A parked robot tool hangs in this holder until the arm fetches it. Six to a station, 3000 a year.

Datum is the parked tool's axis, with x pointing away from the robot. The tool has a flat plate, 112 mm across, that rests on the holder's top. Two ears on the plate have 6.2 mm holes at 62 mm radius, 128° either side of x, to drop over 6 mm press-in pins. Below the plate the tool's neck is at most 64 mm wide. Its far end, 56 mm wide and square, reaches 24 mm past the axis. It leaves toward the robot once lifted off the pins.

An M8 x 1 sensor at x = 68 looks up at the plate's tail and needs a steady gap of 0.4 mm. The holder sits on an 80 mm wide bar centred at x = 118, with M6 threads at x = 93 and 143, y = ±22, 13.5 mm deep.

Tool weight is up to 3.5 kg. Grinding dust.

The neck has to leave sideways, so the holder is a fork that opens toward the robot. I mill it from 15 mm 6061 plate.

The neck's far corners lie √(24² + 28²) = 36.9 mm from the axis. The slot is therefore 76 mm wide with a 38 mm round end, 1.1 mm clear at those corners. Outside, a 70 mm radius leaves 5 mm of metal beyond the pins. The tips are cut off at x = -48, just past the pins.

A 100 mm wide tail runs back to x = 158, the bar's far edge. The tool's axis is 78 mm out from the bar, and the fork's tips 126 mm. The tool's 34 N bends the holder about 0.003 mm at the axis; all of it on the tips would bend them about 0.013 mm, so the sensor's gap holds.

The pin holes are reamed through, and the sensor's thread uses the full thickness. Counterbores 6.5 mm deep sink the M6 heads.

CAD program (build123d, mm):

```python
"""Nest."""

import math
from typing import NamedTuple
from build123d import *

PITCH = {2: 0.4, 2.5: 0.45, 3: 0.5, 4: 0.7, 5: 0.8, 6: 1, 8: 1.25}
CLEARANCE = {2: 2.4, 2.5: 2.9, 3: 3.4, 4: 4.5, 5: 5.5, 6: 6.6, 8: 9}
HEAD_SINK = 0.15
RACK_X = 118
RACK_WIDTH = 80
NEST, NEST_R, NEST_WIDTH, NEST_TIP, NEST_GAP = 15, 70, 100, -48, 76
NEST_PIN_CIRCLE = 62
NEST_PIN_TURN = 128
NEST_PIN = (6, 30)
NEST_SCREWS = (50, 44)
DOCK_SENSOR_X = 68
DOWN = (Align.CENTER, Align.CENTER, Align.MAX)


class Arc(NamedTuple):
    """In an outline: the next corner is reached on an arc through this point."""

    x: float
    y: float


def broken(corners):
    """An outline in which each corner (x, y, c) has a chamfer of c."""
    points = []
    for k, corner in enumerate(corners):
        if len(corner) == 2:
            points.append(corner)
            continue
        here = Vector(*corner[:2])
        for other in (corners[k - 1], corners[(k + 1) % len(corners)]):
            cut = here + (Vector(*other[:2]) - here).normalized() * corner[2]
            points.append((cut.X, cut.Y))
    return points


def outline(corners, plane=Plane.XZ):
    """A closed sketch of lines and arcs; on Plane.XZ it is the half section (radius, z) of a round piece."""
    points = broken(corners)
    with BuildSketch(plane) as sketch:
        with BuildLine():
            for a, b, c in zip(points, points[1:] + points[:1], points[2:] + points[:2]):
                if isinstance(b, Arc):
                    ThreePointArc(a, tuple(b), c)
                elif not isinstance(a, Arc):
                    Line(a, b)
        make_face()
    return sketch.sketch


def grid(dx, dy, z, x0=0, y0=0):
    return [Pos(x0 + x * dx / 2, y0 + y * dy / 2, z) for y in (-1, 1) for x in (-1, 1)]


class Holes(NamedTuple):
    """Like holes, each drilled along -z of its place."""

    places: list
    d: float
    depth: float
    kind: str = "drilled"  # or tapped, reamed, flat
    blind: bool = False
    counterbore: tuple = ()
    pitch: float = 0
    countersink: float = 0

    @property
    def lead(self):
        return self.pitch or PITCH[self.d]

    @property
    def pilot(self):
        """The drill's diameter, and how deep its full diameter goes."""
        if self.kind == "tapped":
            return round((self.d - self.lead) * 20) / 20, self.depth + 2 * self.lead * self.blind
        return (self.d - 0.2, self.depth + self.blind) if self.kind == "reamed" else (self.d, self.depth)

    @property
    def seats(self):
        """Where the screws' heads bear."""
        return [place * Pos(0, 0, -self.counterbore[1] if self.counterbore else -HEAD_SINK if self.countersink else 0) for place in self.places]


def drill(*patterns):
    """Cuts hole patterns in the part that is being built."""
    for holes in patterns:
        d, depth = holes.pilot
        with Locations(*[place * Pos(0, 0, 0.01) for place in holes.places]):
            Cylinder(holes.d / 2, holes.depth + (0.01 if holes.blind else 0.3), align=DOWN, mode=Mode.SUBTRACT)
            if holes.counterbore:
                Cylinder(holes.counterbore[0] / 2, holes.counterbore[1] + 0.01, align=DOWN, mode=Mode.SUBTRACT)
            if holes.countersink:
                Cone(0, holes.countersink / 2 + 0.01, holes.countersink / 2 + 0.01, align=DOWN, mode=Mode.SUBTRACT)
            if holes.blind and holes.kind != "flat":
                point = outline([(0, 0), (d / 2, 0), (d / 2, -depth), (0, -depth - d / 2 * math.tan(math.radians(20)))])
                add(Solid.revolve(point.face(), 360, Axis.Z), mode=Mode.SUBTRACT)


def make_plate(sketch, thickness, *patterns):
    """A flat piece with its holes."""
    with BuildPart() as plate:
        extrude(sketch, thickness)
        drill(*patterns)
    return plate.part


def nest_pins(z):
    return [Rot(0, 0, side * NEST_PIN_TURN) * Pos(NEST_PIN_CIRCLE, 0, z) for side in (1, -1)]


NEST_HOLES = [Holes(grid(*NEST_SCREWS, NEST, RACK_X), CLEARANCE[6], NEST, counterbore=(11, 6.5)), Holes(nest_pins(NEST), NEST_PIN[0], NEST, "reamed"),
              Holes([Pos(DOCK_SENSOR_X, 0, NEST)], 8, NEST, "tapped", pitch=1)]


def nest_outline():
    """A fork that opens toward the arm."""
    with BuildSketch() as sketch:
        Circle(NEST_R)
        Rectangle(RACK_X + RACK_WIDTH / 2, NEST_WIDTH, align=(Align.MIN, Align.CENTER))
        fillet([corner for corner in sketch.vertices() if 0 < corner.X < NEST_R], 12)
        split(bisect_by=Plane.YZ.offset(NEST_TIP), keep=Keep.TOP)
        with Locations((-NEST_R / 2, 0)):
            SlotCenterToCenter(NEST_R, NEST_GAP, mode=Mode.SUBTRACT)
    return sketch.sketch


result = make_plate(nest_outline(), NEST, *NEST_HOLES)
```
